Cover for the rear of a motor's encoder housing, opened by service people to reach the plugs inside. The motor must stay IP67.

Datum is the housing's end face. Its mouth is 64 mm across, and on the block's side it runs on as a bay 21 mm wide, out to 44.5 mm from the centre, where a rib 6 mm wide is left for the screw. Its outline is a 77.6 mm round with ribs about 9.6 mm wide reaching 42.3 mm from the centre on three sides, and a block 27 mm wide reaching 50 mm on the fourth, with a ledge on each side of it reaching just over 40 mm. Four M3 pan screws, 8 mm long, heads 5.6 across and 2.4 high, go into threads 5.5 deep: one 43.5 mm out in the block, three 37.2 mm out in the ribs.

Between the two lies a rubber gasket, 1.5 mm thick, which should end up at 1.2 however hard the screws are tightened. Wires inside come to within 0.5 mm of the face; that near to it, they stay within 29 mm of the centre. Don't stand more than 8 mm beyond it, screws included. The housing reaches about 115 C; 10,000 a year.

A gasket lasts if its squeeze is set by metal, not by whoever holds the screwdriver. So a rim 1 mm wide at its foot and 1.2 mm high runs round the lid's edge and lands on the housing, and the rubber inside it stops at a fifth of squeeze.

The lid is die-cast A380, used as cast, with no machining. Its outline follows the housing's. It is 4.8 mm thick over the rubber, so with the rim it ends 6 mm beyond the housing. Square sides on the rim would drag in the die, so both lean in by 3 degrees, which narrows the rim's crest by 0.13 mm, to 0.87 mm.

A round lip, 63.4 mm across, enters the mouth by 1.6 mm and centres the lid before the screws go in. The middle is hollowed to a 2.6 mm wall, which gives the wires more room.

Under each screw 2.2 mm of metal remains, in a recess 2.6 mm deep that hides the 2.4 mm head. The recesses run out to the edge, so they drain and need no wall across their outer ends. On the ribs a wall stays on each side of the recess, 1.6 mm thick at its foot and only 2.6 mm high, which the metal still fills.

The part in CadQuery (millimetres):

```python
"""Encoder lid. The origin is the middle of the face that lies on the gasket, 1.2 beyond the housing's end face; z points into the housing, x toward its block."""

import math
import cadquery as cq

CASE_L = 32
GASKET_GAP = 1.2
STOP_RIM = 1
LID_T = 4.8
DRAFT_SIDE = 1.5
DRAFT_IN = 3
LEAD_IN, CAST_R = 0.5, 0.6
M3_CLEAR = 3.4
M3_RECESS = 6.4
CASE_FLANGE_T = 4.5
CASE_R, CASE_RIB_W, CASE_RIB_R = 39.5, 11, 43
CASE_LEDGE, CASE_NECK, CASE_BLOCK = (32.3, 26.7), 38.3, (50.7, 14.2)
CASE_MOUTH_R = 32
LID_SCREW_R, LID_BLOCK_SCREW = 37.2, 43.5
LID_SEAT_T, LID_EDGE_R = 2.2, 1
LID_WALL, LID_LIP_H, LID_LIP_T = 2.6, 2.8, 2


def lean(height, angle):
    return height * math.tan(math.radians(angle))


def section(corners):
    """The solid turned about z from half a section, with corners (r, z)."""
    return cq.Workplane("XZ").polyline(corners).close().revolve(360, (0, 0, 0), (0, 1, 0))


LID_SCREWS = [(LID_BLOCK_SCREW, 0), *((LID_SCREW_R, a) for a in (90, 180, 270))]  # radius, angle


def case_outline(z, less=0.0, inset=0.0):
    """The encoder housing's barrel with its three screw ribs and the receptacle's block, drawn in by less, then offset inward by inset."""
    slant = math.atan2(CASE_LEDGE[1] - CASE_BLOCK[1], CASE_NECK - CASE_LEDGE[0])
    shift = less + inset * math.tan(slant / 2)  # of the slanting side's ends, along x
    less = less + inset
    ledge, neck, end = CASE_LEDGE[0] - shift, CASE_NECK - shift, CASE_BLOCK[0] - less
    half = [(0, CASE_LEDGE[1] - less), (ledge, CASE_LEDGE[1] - less), (neck, CASE_BLOCK[1] - less), (end, CASE_BLOCK[1] - less)]
    plane = cq.Workplane("XY", origin=(0, 0, z))
    block = (
        plane.polyline([*((x, -y) for x, y in half), *reversed(half)]).close().extrude(1)
        .edges("|Z").filter(lambda e: min(abs(e.Center().x - ledge), abs(e.Center().x - end)) < 0.01)
        .fillet(2.2 - less)
        .edges("|Z").filter(lambda e: abs(e.Center().x - neck) < 0.01)
        .fillet(1 + less)
    )
    width, length = CASE_RIB_W - 2 * less, 2 * (CASE_RIB_R - less)
    rib_y = plane.rect(width, length).extrude(1).edges("|Z").fillet(2.2 - less)
    rib_x = plane.rect(length, width).extrude(1).edges("|Z").fillet(2.2 - less)
    return (
        plane.circle(CASE_R - less).extrude(1)
        .union(block).union(rib_y).union(rib_x)
        .edges("|Z").filter(lambda e: abs(math.hypot(e.Center().x, e.Center().y) - CASE_R + less) < 0.01)
        .fillet(CAST_R + less)
        .faces("<Z").wires().val()
    )


def drafted(less, height, angle):
    """The case's outline carried from z = 0 to height, its sides leaning in by the draft angle."""
    foot = case_outline(0, less)
    head = case_outline(height, less, lean(abs(height), angle))
    return cq.Workplane(obj=cq.Solid.makeLoft([foot, head], True))


CASE_TAPER = lean(CASE_L - CASE_FLANGE_T, DRAFT_SIDE)

lip = CASE_MOUTH_R - 0.3
lid = drafted(CASE_TAPER, -LID_T, 2).faces("<Z").edges().fillet(LID_EDGE_R)

rim = drafted(CASE_TAPER, GASKET_GAP, DRAFT_IN).cut(drafted(CASE_TAPER + STOP_RIM, GASKET_GAP, -DRAFT_IN))
lid = lid.union(rim)

spigot = (
    section([(0, -1), (lip + 1, -1), (lip + 1, 0), (lip, 0), (lip - 0.1, LID_LIP_H - LEAD_IN), (lip - LEAD_IN, LID_LIP_H), (0, LID_LIP_H)])
    .edges("%CIRCLE").filter(lambda e: abs(e.radius() - lip) < 0.01)
    .fillet(0.5)
)
pocket = (
    section([(0, LID_LIP_H), (lip - LID_LIP_T, LID_LIP_H), (lip - LID_LIP_T - 0.4, LID_WALL - LID_T), (0, LID_WALL - LID_T)])
    .faces("<Z").edges().fillet(1.5)
)
lid = lid.union(spigot).cut(pocket)

# the screws' recesses open to the rim
recess_l, recess_w = 3 * M3_RECESS + 0.2, M3_RECESS + 0.2
recess_lean = lean(LID_T - LID_SEAT_T, DRAFT_IN + 2)
for r, angle in LID_SCREWS:
    recess = (
        cq.Workplane("XY", origin=(r + M3_RECESS, 0, -LID_T))
        .slot2D(recess_l, recess_w)
        .workplane(offset=LID_T - LID_SEAT_T)
        .slot2D(recess_l - 2 * recess_lean, recess_w - 2 * recess_lean)
        .loft(ruled=True)
    )
    hole = cq.Workplane(obj=cq.Solid.makeCone(M3_CLEAR / 2 + 0.15, M3_CLEAR / 2, LID_SEAT_T, cq.Vector(r, 0, -LID_SEAT_T), cq.Vector(0, 0, 1)))
    for tool in (recess, hole):
        lid = lid.cut(tool.rotate((0, 0, 0), (0, 0, 1), angle))

result = lid
```
